You have the ring finger's own part of the palm. Origin: wrist centre; fingers −y, thumb +x, back +z; palm faces z=±10. It swings 25° palmward on an M8 bolt from (−41.5,−25), heading 34° off −y toward the thumb. Along the bolt, the palm's ears leave 40 to 64.4 mm; its wall lies 8 mm behind the axis, and its boss, 19 across, runs on to 81. The little finger's block ends on a cone, 30.1 mm along plus 0.78 per mm out.

Finger pin, 3 mm: (−22,−108), turned 5.5° littleward, fork 8.2 wide. Cover: 3×12 screw at (−17.5,−81), head top z=15; key 8×2.4, sunk 2, at (−21,−91). Two 0.8 mm lines, 47 N, cross the bolt on a 10×13.2 roller at 52 along, and pass the pin 4.2 above and 4.5 below. Each runs through the block in a PTFE tube, 1×2, flared to 3.1 at both ends.

A lean puts 50 N on the knuckle. Ten a year, indoors.

The knuckle lies 30 mm out from the bolt, so the lean turns the block back with 1.5 N m. A heel 5.5 mm above the axis meets the palm's wall and holds it with 1,500 / 5.5 = 270 N. The sloped underside meets the same wall after 25°.

It is printed in ABS on its back, so the layers run along the eyes and the finger lug. Both are drilled afterwards, to 8.4 and 3.3 mm.

A 14 mm window for the roller leaves an eye on each side of it, with 0.4 mm to the palm's ears. Next to the eye, the side toward the little finger is trimmed to a cone about the bolt. The gap there, 0.6 mm, stays the same however far either block has turned; toward the finger it widens to over 6 mm. The lug is 7.6 mm wide, 0.3 mm a side less than the fork.

The part in build123d (millimetres):

```python
"""Ring block."""

import math
from collections import namedtuple
from build123d import *

Digit = namedtuple("Digit", "name knuckle fan rise links seams across belly tongue over under bend")
LITTLE = Digit("Little", (-45, -88, 0), -12, 0, (33, 20.5, 10), (19, 11), (14.8, 15, 13.4, 13.4), 15.8, 6.8, 3.9, (4.5, 2.8, 2.8, 3.2), 5.5)
RING = Digit("Ring", (-22, -108, 0), -5.5, 0, (31, 20, 11), (18, 11), (16, 16, 14.4, 14.2), 17, 7.6, 4.2, (4.5, 2.8, 2.8, 3.2), 2)
MIDDLE = Digit("Middle", (8, -114, 0), 1, 0, (37, 22.5, 11.5), (23, 12), (17, 17.2, 15.6, 15.4), 18.2, 8.4, 4.4, (5, 2.8, 2.8, 3.3), 0)
INDEX = Digit("Index", (33.5, -110.5, 0), 7.5, 0, (31, 22.5, 10.5), (19, 12), (16, 16.6, 14.8, 14.6), 17.4, 7.6, 4.2, (4.7, 2.8, 2.8, 3.2), 0)
THUMB = Digit("Thumb", (58, -54, -6), 52, 8, (37, 15), (14,), (22, 19.8, 20), 23.4, 10, 5.2, (5.7, 3, 5.2), 0)
FINGERS = (LITTLE, RING, MIDDLE, INDEX)
DIGITS = (*FINGERS, THUMB)
FLEX = 90  # range of every pinned joint
PLAY, STOP_GAP, NOSE_GAP = 0.3, 0.1, 0.5  # beside a tongue; from the end of the fork to its square back, and to its round nose
REACH = 0.7
SHOULDER_IN = 0.4
PIN_FREE = 3.3
LINE_D = 0.8
PALM_CHANNEL_D = 2.4
LINER_BEND = 6.5
LINER_SEAT = 3.3
LINE_SLOT, SLOT_BACK, DRUM_GAP = 2.6, 0.4, (0.6, 0.2)  # slot in each tongue, round a drum that keeps the levers of the opening and the closing line
KEY = (4, 8, 2.4)
KEY_PLAY = 0.4
LEAD_IN = 0.5
LUG_BEVEL = 3
TIP_OVER = 1
HALF = 10  # half its thickness
HINGE_AT, HINGE_TURN, CUP = (-41.5, -25), -56, 25  # oblique bolt of the ring and little blocks: head, direction, range
BORE_D = 8.4
EYE_EDGE = 0.6
HINGE_WALL = 8
HINGE_GAP = 0.4
HEEL = 5.5
HEEL_TOP = 2
MIDDLE_EAR = (35.4, 40)
NUT_BOSS = (64.4, 81)
WINDOWS, WINDOW, WINDOW_DEPTH = {LITTLE: 23, RING: 52, THUMB: 21.5}, 14, 6  # where the lines cross the hinge bolts: middle along the bolt, width, depth
ROLLER_D = 10
PART_AT, PART_ANGLE, PART_GAP = 30.5, 38, 0.4  # the blocks and their covers part on a cone about the bolt, so each turns alone
THUMB_AT, THUMB_TURN, OPPOSE = (37.5, -72), 117, 90  # the thumb's bolt lies askew, so that the thumb swings forward to meet index and middle finger: head, direction, range
THUMB_R = 8.5
THUMB_WALL = THUMB_R + HINGE_GAP
WRIST_Y = -4
IDLER_D = 14
IDLER_W = 4
SPACER = (10, 0.2)
LANE, WRAP_R, BOLT_PASS = IDLER_W + SPACER[1], (IDLER_D + LINE_D) / 2, (ROLLER_D + LINE_D) / 2
IDLER_STACK = len(DIGITS) * LANE - SPACER[1]
SLEEVE_END = 0.6
WRIST_WINDOW = (IDLER_STACK / 2 + SLEEVE_END + PLAY, -15)  # half width and front
RING_SIDE = [(-28.5, -72)]
PALM_EDGE = 1.2
RAMP_Y, THUMB_DIVE = -24, 11
ROUTES = {LITTLE: (RAMP_Y, 28, 0), RING: (-52, 29.5, -2), MIDDLE: (-47, 31, 2.8), INDEX: (-50, 20, 0), THUMB: (-57.5, 17, 0)}
RING_SCREW = (-17.5, -81, 15)
RING_KEY = (-21, -91)
SHORT_CSK = 12
PILOT_D = 2.3
LOW, HIGH = (Align.CENTER, Align.CENTER, Align.MIN), (Align.CENTER, Align.CENTER, Align.MAX)
HINGE = Pos(*HINGE_AT) * Rot(0, 0, HINGE_TURN)  # x along the oblique bolt, -y toward the blocks
THUMB_HINGE = Pos(*THUMB_AT) * Rot(0, 0, THUMB_TURN)  # likewise for the thumb
HINGES = {LITTLE: (HINGE, HINGE_WALL, CUP), RING: (HINGE, HINGE_WALL, CUP), THUMB: (THUMB_HINGE, THUMB_WALL, OPPOSE)}  # with the palm's wall behind it, and its range


def spot(place, *point):
    return (place * Pos(*point)).position


def way(place, *direction):
    return spot(place, *direction) - place.position


def by_hinge(along, out, z=0, hinge=HINGE):
    """A point given along a hinge bolt and out from it toward the blocks."""
    return spot(hinge, along, -out, z)


def plan(*points):
    return [(p.X, p.Y) if isinstance(p, Vector) else p[:2] for p in points]


def lug_place(digit):
    """At the knuckle pin: x along the digit, y along the pin, z out of its back."""
    return Pos(*digit.knuckle) * Rot(0, 0, digit.fan - 90) * Rot(0, -digit.rise, 0)


def face_back(digit):
    return digit.belly / 2 + STOP_GAP


def face_corners(digit):
    """Thumb-side and little-side corner of the face that carries a finger's lug."""
    return [spot(lug_place(digit), -face_back(digit), side * face_back(digit), 0) for side in (1, -1)]


def level(digit, side, k):
    """Height of the opening (1) or closing (-1) line at pin k of a digit, or at its tip."""
    if side < 0:
        return -digit.under[k]
    return TIP_OVER if digit in FINGERS and k == len(digit.links) else digit.over


def span_of(digit, full):
    """A range, counted from where the digit lies."""
    lying = full * digit.bend / FLEX
    return [-lying, full - lying]


def slot_back(digit, k):
    return digit.under[k] + SLOT_BACK


def window_of(digit):
    return WINDOWS[digit] - WINDOW / 2, WINDOWS[digit] + WINDOW / 2


def cover_key(at):
    return Pos(*at, HALF) * Rot(0, 90, 0)


def lane(digit):
    return (DIGITS.index(digit) - 2) * LANE


def ramp(side):
    """Slope, in radians, at which a line leaves the underside of its wrist bearing for its height in the palm."""
    run, height = WRIST_Y - RAMP_Y, side * BOLT_PASS
    return math.atan2(height, run) + math.asin(WRAP_R / math.hypot(run, height))


def route_ends(digit, side):
    """Where a line leaves its lane, and its corner behind the knuckle. The opening line passes over a hinge's roller, the closing line under it."""
    leave, back, aside = ROUTES[digit]
    corner = spot(lug_place(digit), -back, aside, level(digit, side, 0))
    return Vector(lane(digit), leave, side * BOLT_PASS), corner if digit == THUMB else Vector(corner.X, corner.Y, side * BOLT_PASS)


def crossing(digit, side, out):
    """The point of a line that lies so far out from the digit's hinge bolt."""
    start, end = route_ends(digit, side)
    near, far = (-spot(HINGES[digit][0].inverse(), *p).Y for p in (start, end))
    return start + Vector(end.X - start.X, end.Y - start.Y) * (out - near) / (far - near)


def channels(digit, side):
    """Corners of a line's channel through the palm and, if the digit has one, through its block."""
    leave, corner = route_ends(digit, side)
    mouth = Vector(lane(digit), WRIST_WINDOW[1], leave.Z - (WRIST_WINDOW[1] - RAMP_Y) * math.tan(ramp(side)))
    rear = [mouth, Vector(lane(digit), RAMP_Y, leave.Z), *[leave] * (ROUTES[digit][0] < RAMP_Y)]
    front = [corner, spot(lug_place(digit), -slot_back(digit, 0), 0, level(digit, side, 0))]
    if digit not in HINGES:
        return [rear + front]
    dive = [crossing(digit, side, THUMB_DIVE)] * (digit == THUMB)
    return [[*rear, crossing(digit, side, -HINGES[digit][1])], [crossing(digit, side, WINDOW_DEPTH), *dive, *front]]


def mouths_of(corners):
    """At both ends of a channel, z outward."""
    return [Plane(a, z_dir=a - b) for a, b in (corners[:2], corners[:-3:-1])]


def channel_path(corners, past):
    """Its middle line, which runs on so far past each mouth."""
    start, end = (mouth.offset(past).origin for mouth in mouths_of(corners))
    with BuildLine() as line:
        if len(corners) > 2:
            FilletPolyline(start, *corners[1:-1], end, radius=LINER_BEND)
        else:
            Line(start, end)
    return Wire(line.edges())


def cut_channel(corners):
    """With a seat for its liner's flare in each mouth."""
    path, sink = channel_path(corners, 0.8), (LINER_SEAT - PALM_CHANNEL_D) / 2 + 0.1
    with BuildSketch(Plane(path @ 0, z_dir=path % 0)) as bore:
        Circle(PALM_CHANNEL_D / 2)
    sweep(bore.sketch, path, mode=Mode.SUBTRACT)
    seat = [(0, -sink), (LINER_SEAT / 2 - sink, -sink), (LINER_SEAT / 2, 0), (LINER_SEAT / 2, 1.5), (0, 1.5)]
    for mouth in mouths_of(corners):
        revolve(mouth.location * outline(Plane.XZ, seat), Axis(mouth.origin, mouth.z_dir), mode=Mode.SUBTRACT)


def outline(plane, points):
    with BuildSketch(plane) as shape:
        Polygon(*points, align=None)
    return shape.sketch


def cut_key_pocket(place):
    with Locations(place):
        Box(*(size + KEY_PLAY for size in KEY), mode=Mode.SUBTRACT)


def cut_bore(place, d, depth):
    """A hole that runs from the place along its -z."""
    with Locations(place):
        Cylinder(d / 2, depth, align=HIGH, mode=Mode.SUBTRACT)


def cut_led_bore(place, d, depth, lead=LEAD_IN):
    """The same with a lead-in at its mouth."""
    cut_bore(place, d, depth)
    with Locations(place):
        Cone(d / 2, d / 2 + lead, lead, align=HIGH, mode=Mode.SUBTRACT)


def side_view(place, toward):
    """Through a pin's middle and square to it: x points toward the free end, y out of the back."""
    return Plane(place.position, way(place, toward, 0, 0), way(place, 0, -toward, 0))


def tongue_profile(plane, r, root, top, bevel=0):
    """Square at the back, where it stops the joint when straight, and round underneath."""
    stop, nose = REACH * r - STOP_GAP, REACH * r - NOSE_GAP
    corner = [(stop - bevel, top), (stop, top - bevel)] if bevel else [(stop, top)]
    with BuildSketch(plane) as profile:
        with BuildLine():
            Polyline((0, -nose), (SHOULDER_IN - r, -r), (-root, -r), (-root, top), *corner, (stop, r / 2), (nose, 0))
            RadiusArc((nose, 0), (0, -nose), nose)
        make_face()
    return profile.sketch


def cut_line_slot(plane, digit, k):
    r, back, top, bottom = digit.across[k] / 2, slot_back(digit, k), digit.over - DRUM_GAP[0], DRUM_GAP[1] - digit.under[k]
    with BuildSketch(plane) as slot:
        with Locations((-back, digit.over + PALM_CHANNEL_D / 2 + 0.1)):
            Rectangle(3 * r, 3 * r, align=(Align.MIN, Align.MAX))
        with Locations((0, (top + bottom) / 2)):  # the drum, and its root
            Circle((top - bottom) / 2, mode=Mode.SUBTRACT)
            Rectangle(r, top - bottom - PALM_CHANNEL_D, align=(Align.MAX, Align.CENTER), mode=Mode.SUBTRACT)
    extrude(slot.sketch, LINE_SLOT / 2, both=True, mode=Mode.SUBTRACT)
    with Locations(plane):
        Cylinder(PIN_FREE / 2, digit.tongue + 2, mode=Mode.SUBTRACT)


def add_lug(digit, top=HALF, bevel=LUG_BEVEL):
    plane, r = side_view(lug_place(digit), 1), digit.across[0] / 2
    extrude(tongue_profile(plane, r, face_back(digit) + 2, top, bevel), digit.tongue / 2, both=True)
    cut_line_slot(plane, digit, 0)
    for side, gap in zip((1, -1), DRUM_GAP):  # a liner goes in from the front with its flare made, over or under the drum
        with Locations(lug_place(digit) * Pos(0.2 - slot_back(digit, 0), 0, level(digit, side, 0) + side * (LINER_SEAT / 2 - gap + 0.1)) * Rot(0, 90, 0)):
            Cylinder(LINER_SEAT / 2, 2 * r, align=LOW, mode=Mode.SUBTRACT)


def hinge_section(along, hinge=HINGE):
    """Square to a hinge bolt: x toward the palm, y up, z along the bolt."""
    return Plane(spot(hinge, along, 0, 0), way(hinge, 0, 1, 0), way(hinge, 1, 0, 0))


def facing_head(along, hinge=HINGE):
    """On a hinge bolt, z toward its head."""
    return Location(hinge_section(along, hinge)) * Rot(180, 0, 0)


def add_block_eye(digit, span):
    """A block's eye: its heel meets the palm's wall when the hand is flat, its sloped underside when it is cupped."""
    (flat, cupped), wall = span_of(digit, CUP), HINGE_WALL - STOP_GAP
    heel, toe = Vector(wall, HEEL).rotate(Axis.Z, -flat), Vector(wall, 0).rotate(Axis.Z, -cupped)
    foot = toe.X - (HALF + toe.Y) * math.tan(math.radians(cupped))
    with BuildPart() as eye:
        with BuildSketch():
            Polygon((-1.5, HALF), (-1.5, -HALF), (foot, -HALF), *plan(toe, heel), (HEEL_TOP, HALF), align=None)
        extrude(amount=span[1] - span[0], dir=(0, 0, 1))
        chamfer(eye.edges().filter_by(Axis.Z, reverse=True).filter_by_position(Axis.X, HEEL_TOP, HINGE_WALL), EYE_EDGE)
    add(Location(hinge_section(span[0])) * eye.part)


def cut_parting(side):
    """Takes away what lies on the ring finger's (1) or the little finger's (-1) side of the cone."""
    start, r = PART_AT - side * PART_GAP, 60
    far = start + r * math.tan(math.radians(PART_ANGLE))
    end = far + 40 if side > 0 else start - 40
    revolve(outline(Plane(HINGE), [(start, 0), (far, r), (end, r), (end, 0)]), Axis(by_hinge(0, 0), way(HINGE, 1, 0, 0)), mode=Mode.SUBTRACT)


def cut_window(digit):
    hinge, wall, _ = HINGES[digit]
    with Locations(hinge * Pos(WINDOWS[digit], -WINDOW_DEPTH, 0)):
        Box(WINDOW, WINDOW_DEPTH + wall, 3 * HALF, align=(Align.CENTER, Align.MIN, Align.CENTER), mode=Mode.SUBTRACT)


def cut_cover_pilot(screw, length):
    cut_led_bore(Pos(*screw[:2], HALF), PILOT_D, HALF - screw[2] + length + 1)


def palm_side_edges(part, corners):
    """The edges of the palm's face that run between these corners."""
    among = lambda vertex: any(math.dist((vertex.X, vertex.Y), corner) < 0.01 for corner in corners)
    return [edge for edge in part.faces().sort_by(Axis.Z)[0].edges() if all(among(vertex) for vertex in edge.vertices())]


def block(digit, span, edge, other, screw, key):
    """A finger's share of the palm, on two eyes round the oblique bolt."""
    with BuildPart() as piece:
        extrude(outline(Plane.XY, plan(by_hinge(span[0], 0.5), by_hinge(span[1], 0.5), *edge)), HALF, both=True)
        chamfer(palm_side_edges(piece.part, plan(*edge)), PALM_EDGE)
        add_block_eye(digit, span)
        cut_parting(other)
        cut_window(digit)
        add_lug(digit)
        for start in (span[0], window_of(digit)[1]):
            cut_led_bore(facing_head(start), BORE_D, span[1] - start)
        cut_cover_pilot(screw, SHORT_CSK)
        cut_key_pocket(cover_key(key))
        for side in (1, -1):
            cut_channel(channels(digit, side)[1])
    return piece.part


span = (MIDDLE_EAR[1] + HINGE_GAP, NUT_BOSS[0] - HINGE_GAP)
edge = [by_hinge(span[1], HALF + 1), *face_corners(RING), *RING_SIDE, by_hinge(span[0], HALF)]

result = block(RING, span, edge, -1, RING_SCREW, RING_KEY)
```
